An encoder rides on the end of a motor shaft, and its body must not turn with it. Please design the link to the housing. Distances are from the encoder's front face.

The encoder is 36 mm across, with two flats 34 mm apart, above and below. Each has an M2.5 thread 8 mm behind the face. The flats end 12 mm behind the face, and the body's first 4 mm are a nose only 32 mm across. The housing has two M2.5 threads, left and right, 21 mm from the axis, on bosses 10 mm ahead of the face. The side walls there are 24.1 mm from the axis.

Between them, screw heads at 17 mm above and below the axis reach to 4.3 mm ahead of the face, and the motor's shaft, 10 mm across, ends 2.5 mm ahead of the face.

The link must give 0.3 mm along the axis either way with under 3 N, and follow small run-out at 7,000 rpm. The encoder must be adjustable by 2° either way. Quantity: 3,000 a year.

It has to be stiff against turning and soft along the axis, which thin sheet does well. I use 0.3 mm stainless spring steel 301, laser-cut and bent, since it flexes at every turn and must not rust.

A free ring, 22 mm inside and 29 mm outside, floats 2 mm ahead of the encoder, clear of the screw heads. Two wings, left and right, reach 8 mm forward to the housing. Two arms, above and below, reach back along the encoder's flats. The fixings are a quarter turn apart, so each quarter of the ring bends when the encoder moves along the axis. I estimate 9 N a millimetre, so 0.3 mm costs 2.7 N; this is to be tested. Wings and arms each give to run-out in one direction.

Wings and arms are 8 mm wide, which keeps them stiff against turning. Slots in the wings allow 0.8 mm either way at 21 mm, or 2.2°. The bends have a 1.2 mm inner radius, four times the thickness.

The part in FreeCAD (millimetres):

```python
"""Torque support. A free ring, stiff only against turning: two wings reach forward to the housing, and two arms across them back to the encoder.
Its quarters give along the axis both ways, 9 N a millimetre; wings and arms each give to run-out one way. z = 0 is the ring's rear face."""

from math import hypot, sqrt
import FreeCAD as App
import Part
from FreeCAD import Vector

REAR_HOUSING_AT = 130
SCREWS = {2.5: (4.5, 2.5, 2, 0.45, 2.9, 5), 3: (5.5, 3, 2.5, 0.5, 3.4, 6)}
CLEAR = {d: row[4] for d, row in SCREWS.items()}
SMALL = 2.5
WING_Z, WING_SCREW_X = 13.5, 21
ENCODER_AT = 153.5
FLATS_AF = 34
SUPPORT_T = 0.3
SUPPORT_D = 29
SUPPORT_BORE = 22
SUPPORT_GAP = 2
SUPPORT_SCREW_Z = 8
ARM_END_Z = 11.5
WING_W = 8
WING_LEG_X = 17
WING_END_X = 23.7
WING_BEND_R = 1.2
WING_SLOT = 1.6
WING_DROP = ENCODER_AT - SUPPORT_GAP - REAR_HOUSING_AT - WING_Z


def rounded_outline(outline):
    """A face through (point, corner radius) pairs; rounded corners are square."""
    edges = []
    for i, (p, r) in enumerate(outline):
        before, before_r = outline[i - 1]
        after = outline[(i + 1) % len(outline)][0]
        u, v = (before - p).normalize(), (after - p).normalize()
        edges.append(Part.LineSegment(before - u * before_r, p + u * r).toShape())
        if r:
            edges.append(Part.Arc(p + u * r, p + (u + v) * (r * (1 - sqrt(0.5))), p + v * r).toShape())
    return Part.Face(Part.Wire(edges))


ARM_BEND_Y = FLATS_AF / 2 - WING_BEND_R  # where the arms leave the ring's plane


def slot(x, z, height):
    r, h = CLEAR[SMALL] / 2, WING_SLOT / 2
    edges = [
        Part.Arc(Vector(x + r, h, z), Vector(x, h + r, z), Vector(x - r, h, z)),
        Part.LineSegment(Vector(x - r, h, z), Vector(x - r, -h, z)),
        Part.Arc(Vector(x - r, -h, z), Vector(x, -h - r, z), Vector(x + r, -h, z)),
        Part.LineSegment(Vector(x + r, -h, z), Vector(x + r, h, z)),
    ]
    return Part.Face(Part.Wire([e.toShape() for e in edges])).extrude(Vector(0, 0, height))


def support_plan(end_x, end_y):
    """The ring, with its wings ending at end_x and its arms at end_y, taller than the support."""
    z, height = -WING_DROP - 1, WING_DROP + 2
    ring = Part.makeCylinder(SUPPORT_D / 2, height, Vector(0, 0, z))
    wings = Part.makeBox(2 * end_x, WING_W, height, Vector(-end_x, -WING_W / 2, z))
    wings = wings.makeFillet(1, [e for e in wings.Edges if abs(e.BoundBox.ZLength - height) < 0.01])
    arms = Part.makeBox(WING_W, 2 * end_y, height, Vector(-WING_W / 2, -end_y, z))
    plan = ring.fuse([wings, arms]).removeSplitter()
    plan = plan.makeFillet(1, [
        e for e in plan.Edges
        if abs(e.Length - height) < 0.01
        and abs(e.CenterOfMass.z - (z + height / 2)) < 0.01
        and abs(hypot(e.CenterOfMass.x, e.CenterOfMass.y) - SUPPORT_D / 2) < 0.01
    ])
    plan = plan.cut(Part.makeCylinder(SUPPORT_BORE / 2, height, Vector(0, 0, z)))
    slot_x = end_x - WING_END_X + WING_SCREW_X
    for x in (slot_x, -slot_x):  # slots, to align the encoder
        plan = plan.cut(slot(x, z, height))
    return plan


def support_arm():
    t, y, top = SUPPORT_T, FLATS_AF / 2, SUPPORT_GAP + ARM_END_Z
    section = [(ARM_BEND_Y - 1, -t, 0), (y + t, -t, WING_BEND_R + t), (y + t, top, 0), (y, top, 0), (y, 0, WING_BEND_R), (ARM_BEND_Y - 1, 0, 0)]
    arm = rounded_outline([(Vector(-WING_W / 2, py, pz), r) for py, pz, r in section]).extrude(Vector(WING_W, 0, 0))
    arm = arm.makeFillet(1, [e for e in arm.Edges if e.CenterOfMass.z > top - 0.01 and e.Length < 2 * t])
    hole = Part.makeCylinder(CLEAR[SMALL] / 2, 1, Vector(0, y - 0.5, SUPPORT_GAP + SUPPORT_SCREW_Z), Vector(0, 1, 0))
    return arm.cut(hole)


t, leg, foot, arm = SUPPORT_T, WING_LEG_X, -WING_DROP, support_arm()
wing = [(leg, -t, WING_BEND_R), (leg, foot, WING_BEND_R + t), (WING_END_X, foot, 0), (WING_END_X, foot + t, 0), (leg + t, foot + t, WING_BEND_R), (leg + t, 0, WING_BEND_R + t)]
section = wing + [(-x, z, r) for x, z, r in wing[::-1]]
support = rounded_outline([(Vector(x, -FLATS_AF / 2, z), r) for x, z, r in section]).extrude(Vector(0, FLATS_AF, 0))
support = support.common(support_plan(WING_END_X, ARM_BEND_Y))
support = support.fuse([arm, arm.rotated(Vector(0, 0, 0), Vector(0, 0, 1), 180)]).removeSplitter()

result = support
Part.show(result)
```
